- The magnet of a power-off brake: its coil pulls an armature back against six springs. Datum: face toward the armature, z away from it, y up, angles from +x.
- Coil: 46.6 bore, 65.4 outside, 14.9 long, potted; two leads leave upward at z 12.6.
- Springs: 6.4 across, 15 long when the armature is 0.2 off, at radius 37.5, every 60° from 0°. 623 N together when open.
- Three spacers at radius 37.5, at 30°, 150° and 270°; their M3 screws reach z 6.
- Bracket behind: pads at z 22 with M4 screws at radius 38.5, same angles; four bosses 7 wide at 60°, 120°, 240° and 300° reach forward to z 17.3. Room 85 across.
- A 23.5 shaft turns inside. Two 1.1 leads come in over the top at y 40, within 7.3 of centre, and turn up at z 3.6.
- 14.8 N m; coil at 120 °C. 10,000 a year.

The body is the iron path of the magnet, so it is mild steel, turned from bar, with the coil's pocket milled and the whole zinc-plated. It is 84 mm across and 22 mm long.

The pocket runs from 46 to 66 mm and is 16 mm deep. That leaves resin 0.3 mm thick on each side of the coil and 6 mm of steel behind it. The bore is 25 mm, 0.75 mm clear of the shaft.

The spring pockets sit in the outer pole, so the springs add no length. They are 14.8 mm deep: the 15 mm springs bridge the 0.2 mm gap and vanish into the body when the armature closes.

Four notches in the back, 8 mm wide and 5 mm deep, clear the bracket's bosses. A channel 16 mm wide along the top, with its floor at 38.5 mm, takes the passing leads, and a 4 mm hole brings the coil's own leads up into it.

The part in CadQuery (millimetres):

```python
"""Brake body."""

import math
import cadquery as cq

PITCH = {3: 0.5, 4: 0.7}
LEAD_IN = 0.5
BRAKE_D, BRAKE_BORE, BRAKE_L, BRAKE_GAP = 84, 25, 22, 0.2
POCKET_IN = 46
POCKET_OUT = 66
POCKET_DEPTH = 16
CHANNEL_W, CHANNEL_H, CHANNEL_R, BRAKE_LEAD_Z, BRAKE_LEAD_D = 16, 38.5, 3, 13.2, 4  # the leads' way along the top, and out of the coil
BRAKE_R, MOUNT_R, GUIDE_ANGLES, MOUNT_TAP, GUIDE_TAP = 37.5, 38.5, (30, 150, 270), 7.1, 7
CLOCK_W, CLOCK_DEPTH = 8, 5  # notches in its back, which the bracket's four bosses enter
SPRINGS = 6
SPRING_L = 15
SPRING_HOLE = 6.8
EAR_R = 38.5
EAR_ANGLES = (60, 120, 240, 300)


def polar(r, angle):
    return r * math.cos(math.radians(angle)), r * math.sin(math.radians(angle))


def round_about(r, angles):
    return [polar(r, a) for a in angles]


def ring(bore, outside, z0, z1, edge=0):
    """A turned ring, with its four edges broken."""
    a, b = bore / 2, outside / 2
    if edge:
        points = [(a + edge, z0), (b - edge, z0), (b, z0 + edge), (b, z1 - edge), (b - edge, z1), (a + edge, z1), (a, z1 - edge), (a, z0 + edge)]
    else:
        points = [(a, z0), (b, z0), (b, z1), (a, z1)]
    return cq.Workplane("XZ").polyline(points).close().revolve(360, (0, 0, 0), (0, 1, 0))


def drill_depth(d, depth):
    return depth + 2 * PITCH[d]


def tapped_holes(face, points, d, depth, way):
    """Blind tapped holes at the points, running up (way 1) or down (way -1) from the face."""
    thread = face.pushPoints(points).circle(d / 2).extrude(way * depth)
    drill = face.pushPoints(points).circle((d - PITCH[d]) / 2).extrude(way * drill_depth(d, depth))
    return thread.union(drill)


def lead_channel():
    """The way for the leads along the top of the brake."""
    return (
        cq.Workplane("XY")
        .box(CHANNEL_W, CHANNEL_W, BRAKE_L, centered=(True, False, False))
        .edges("|Z")
        .fillet(CHANNEL_R)
        .translate((0, CHANNEL_H, 0))
    )


front_face = cq.Workplane("XY")
rear_face = cq.Workplane("XY", origin=(0, 0, BRAKE_L))

body = (
    ring(BRAKE_BORE, BRAKE_D, 0, BRAKE_L, LEAD_IN)
    .cut(ring(POCKET_IN, POCKET_OUT, 0, POCKET_DEPTH))
    .cut(lead_channel())
)

# Notches that run outward from round ends on a circle
for angle in EAR_ANGLES:
    notch = (
        rear_face.pushPoints([polar(EAR_R + CLOCK_W / 2, angle)])
        .slot2D(2 * CLOCK_W, CLOCK_W, angle)
        .extrude(-CLOCK_DEPTH)
    )
    body = body.cut(notch)

springs = front_face.polarArray(BRAKE_R, 0, 360, SPRINGS).circle(SPRING_HOLE / 2).extrude(SPRING_L - BRAKE_GAP)
lead_hole = (
    cq.Workplane("XZ", origin=(0, CHANNEL_H, BRAKE_LEAD_Z))
    .circle(BRAKE_LEAD_D / 2)
    .extrude(CHANNEL_H - POCKET_OUT / 2 + 1)
)

body = (
    body.cut(springs)
    .cut(tapped_holes(front_face, round_about(BRAKE_R, GUIDE_ANGLES), 3, GUIDE_TAP, 1))
    .cut(tapped_holes(rear_face, round_about(MOUNT_R, GUIDE_ANGLES), 4, MOUNT_TAP, -1))
    .cut(lead_hole)
)

result = body
```
